At its tail, a snake robot has two flat aluminium arms, one on each side of the spine, and each needs a soft pad to grip a smooth 100 mm pipe as the body rolls. An arm is 16 mm wide, its outer face lies 25.4 mm from the spine, and it runs from x = −20 to 23 mm along the body. Two M3 screw heads are sunk below that face at x = −11 and −3. The pad must reach 31.5 mm from the spine, the same as the pads further along. It is pressed on the pipe with up to about 50 N. Eight a year are enough.

A plain block of silicone does this job: flat underneath, bonded to the arm, and pressed in a simple mould closed by a flat plate. The screw heads are sunk, so the underside needs no hollows.

The top is crowned to a 31.5 mm radius about the spine, which keeps this end at the same height on the pipe as the rest of the body. That makes the pad 6.1 mm thick at its middle. The edge is rounded 1.8 mm and the flanks lean in by 5°, which also lets the pad out of the mould.

It is 35 mm long. Towards the body it is 23 mm wide and overhangs the arm by 3.5 mm on each side for more contact; towards the tail it narrows to 9 mm. The pad covers both screws' sockets, so it has to be peeled off and bonded again when the tail is opened. The rear screw's 6 mm recess runs out 1 mm past the pad's narrow end, which leaves the middle 4.5 mm of that edge with no metal to bond to. Fill this recess level with silicone adhesive as the pad goes on, so that the end doesn't start to peel there, and pick the socket clean before the screw is next undone. I accept that for a longer gripping face.

CAD program (FreeCAD, mm):

```python
"""Tail pad."""

import math

import FreeCAD as App
import Part
from FreeCAD import Vector

HALF = 25.4
PAD_R, PAD_EDGE = 31.5, 1.8
TAIL_ARM = HALF
TAIL_PAD = [(-13, -4.5, 3), (6, -10.5, 8), (22, -11.5, 4), (22, 11.5, 4), (6, 10.5, 8), (-13, 4.5, 3)]


def outline(corners, z, inset=0):
    """A closed wire at z through counter-clockwise convex corners (x, y, radius), moved in by inset."""
    arcs = []
    for before, corner, after in zip(corners[-1:] + corners[:-1], corners, corners[1:] + corners[:1]):
        # outward normals of the sides that meet at this corner
        n1 = Vector(corner[1] - before[1], before[0] - corner[0], 0).normalize()
        n2 = Vector(after[1] - corner[1], corner[0] - after[0], 0).normalize()
        middle = n1 + n2
        radius = corner[2]
        centre = Vector(corner[0], corner[1], z) - middle * (radius / (1 + n1.dot(n2)))
        middle.normalize()
        arcs.append([centre + n * (radius - inset) for n in (n1, middle, n2)])

    edges = []
    for arc, following in zip(arcs, arcs[1:] + arcs[:1]):
        edges.append(Part.Arc(*arc).toShape())
        edges.append(Part.LineSegment(arc[2], following[0]).toShape())
    return Part.Wire(edges)


def cushion(corners, foot):
    """A pad's body on the +Z side of the spine, crowned to the robot's diameter, with a soft edge."""
    height = PAD_R - foot + 1
    inset = height * math.tan(math.radians(5))
    body = Part.makeLoft([outline(corners, foot), outline(corners, foot + height, inset)], True, True)
    # drawn towards -X, the cylinder has its seam at the bottom, clear of the crown
    crown = Part.makeCylinder(PAD_R, 70, Vector(40, 0, 0), Vector(-1, 0, 0))
    pad = body.common(crown)
    top = max(pad.Faces, key=lambda f: f.CenterOfMass.z)
    return pad.makeFillet(PAD_EDGE, top.Edges)


result = cushion(TAIL_PAD, TAIL_ARM)
Part.show(result)
```
